Deep in the end of a motor's hollow steel shaft, a rubber lead seal has to be squeezed with about 1,000 N, and this part does it while nine leads, 11.1 mm across together, pass through its middle. Measured inward from the shaft's end, an M20 x 1.5 thread runs to 30 mm, an 18.5 mm core bore to 33 mm and a 17.5 mm bore from 34 mm on; the washer to be pushed, 17 mm outside and 14.5 mm inside, lies at 34 mm and may have to follow the rubber 3 mm further, and the first 15 mm must stay free for other parts. The leads are threaded before it is tightened with 4 N m, it must still turn years later if oil shows, and one goes into each of 1,500 motors a year.

The washer lies beyond the end of the thread, so this is a hollow screw with a nose. The M20 x 1.5 body is 12 mm long and ends 27 mm deep, and a 17 mm nose reaches the remaining 7 mm. That leaves 3 mm of thread for taking up the rubber later, and the nose can follow into the 17.5 mm bore.

The 14 mm bore clears the leads by more than 1 mm all round. The nose is the thinnest section: 1,000 N / 73 mm² = 14 MPa, which is light for brass.

The leads occupy the middle, so no ordinary key can enter. A slot 3 mm wide and 2 mm deep across the outer end takes a tubular key that slips over them.

Free-cutting brass turns and threads quickly from bar, and doesn't rust fast in the steel shaft. The bore's outer mouth is chamfered 0.5 mm, where leads are drawn past.

The part in CadQuery (millimetres):

```python
"""Seal nipple. Squeezes the lead seal with its nose; a tubular key, slipped over the leads, takes it by the slot. Origin in the slotted end."""

import cadquery as cq

nipple_d = 20
nipple_bore = 14
seal_nipple_length = 12
seal_nipple_nose = 7
seal_nipple_slot = (3, 2)
thrust_washer_d = 17


def half_section(*corners):
    """Half the section of a round piece, through corners (r, z)."""
    return cq.Workplane("XZ").polyline(corners).close()


nose, thread, bore, tip = thrust_washer_d / 2, nipple_d / 2, nipple_bore / 2, -seal_nipple_length - seal_nipple_nose
slot_width, slot_depth = seal_nipple_slot
slot = cq.Workplane("XY").rect(2 * nipple_d, slot_width).extrude(-slot_depth)
nipple = (
    half_section(
        (bore, -0.5), (bore + 0.5, 0), (thread - 1, 0), (thread, -1), (thread, thread - nose - seal_nipple_length), (nose, -seal_nipple_length), (nose, tip + 0.3), (nose - 0.3, tip), (bore, tip),
    )
    .revolve(360, (0, 0, 0), (0, 1, 0))
    .cut(slot)
)

result = nipple
```
